- Oval badge for the top of a household robot; it also hides a moulding mark.
- It lies in an oval recess, 41.5 x 23.3 mm and 0.6 mm deep, in a surface curved to R315 along the oval and R110 across it.
- In the middle of the recess is the scar of a cut sprue. It stands up to 0.1 mm proud and lies within a 7 mm circle.
- Nothing limits its height over the surface, but it must not rock or catch a wiping cloth by a lifted end.
- Handled with wet hands; no other load.
- The recess has no holes or clips.
- 60,000 a year.

A flat badge would rock on a surface that curves both ways, so both faces follow the recess. That shape comes free in an injection mould parted along the curve. ABS suits the thin plate and takes glue well.

The oval measures 41.2 x 23 mm, which leaves 0.15 mm all round for glue and tolerance. At 1.1 mm thick in a recess of 0.6 mm, it stands 0.5 mm proud.

A round pocket in the back, 8 mm across and 0.2 mm deep at the middle, clears the scar. Without a pocket the badge would sit on that one point and its ends would lift. A pocket only as wide and as deep as the largest scar, 7 mm and 0.1 mm, would leave nothing for tolerance or for the badge's 0.15 mm of play to each side, so the badge could still rock. This one keeps 0.1 mm over the scar and, with the badge pushed right to one side, 0.35 mm beside it. It leaves 0.9 mm of plate over its middle. Glue holds it, since the recess offers nothing to snap into. The gate is at one end of the oval.

The model, in CadQuery:

```python
"""Badge. x runs along the oval and z up; the crown of the curved surface is at z = 88.5, over the origin."""

from math import cos, radians, sin, tan
import cadquery as cq

DRAFT = 1
LEDGE = 47.7
CROWN = 88.5
BACK_R, BACK_ACROSS_R = 315, 110  # the raised back, along and across
BADGE_A, BADGE_B, BADGE_SUNK, BADGE_T = 20.6, 11.5, 0.6, 1.1


def post(d, root, end, draft=DRAFT):
    """A boss or core pin that is d across at its free end."""
    root_r = d / 2 + abs(end - root) * tan(radians(draft))
    return (
        cq.Workplane("XZ")
        .polyline([(0, root), (root_r, root), (d / 2, end), (0, end)])
        .close()
        .revolve(360, (0, 0), (0, 1))
    )


def back(depth):
    """All that lies more than depth under the surface of the raised back."""
    r, half = BACK_ACROSS_R - depth, radians(30)
    y, z = r * sin(half), CROWN - BACK_ACROSS_R + r * cos(half)
    handle = 4 / 3 * r * tan(half / 2)  # makes the Bezier an arc of radius r, to 0.003
    dy, dz = handle * cos(half), handle * sin(half)
    axis_z = CROWN - BACK_R
    return (
        cq.Workplane("YZ")
        .moveTo(-y, LEDGE)
        .lineTo(-y, z)
        .bezier([(-y + dy, z + dz), (y - dy, z + dz), (y, z)], includeCurrent=True)
        .lineTo(y, LEDGE)
        .close()
        .revolve(50, (0, axis_z), (1, axis_z))
        .rotate((0, 0, axis_z), (0, 1, axis_z), -25)
    )


result = (
    cq.Workplane("XY", origin=(0, 0, CROWN - 5))
    .ellipse(BADGE_A, BADGE_B)
    .extrude(10)
    .intersect(back(BADGE_SUNK - BADGE_T))
    .cut(back(BADGE_SUNK))
    .cut(post(8, CROWN - 5, CROWN - BADGE_SUNK + 0.2))  # room for the scar of the cover's sprue, 7 across and 0.1 high, and for the badge's play
)
```
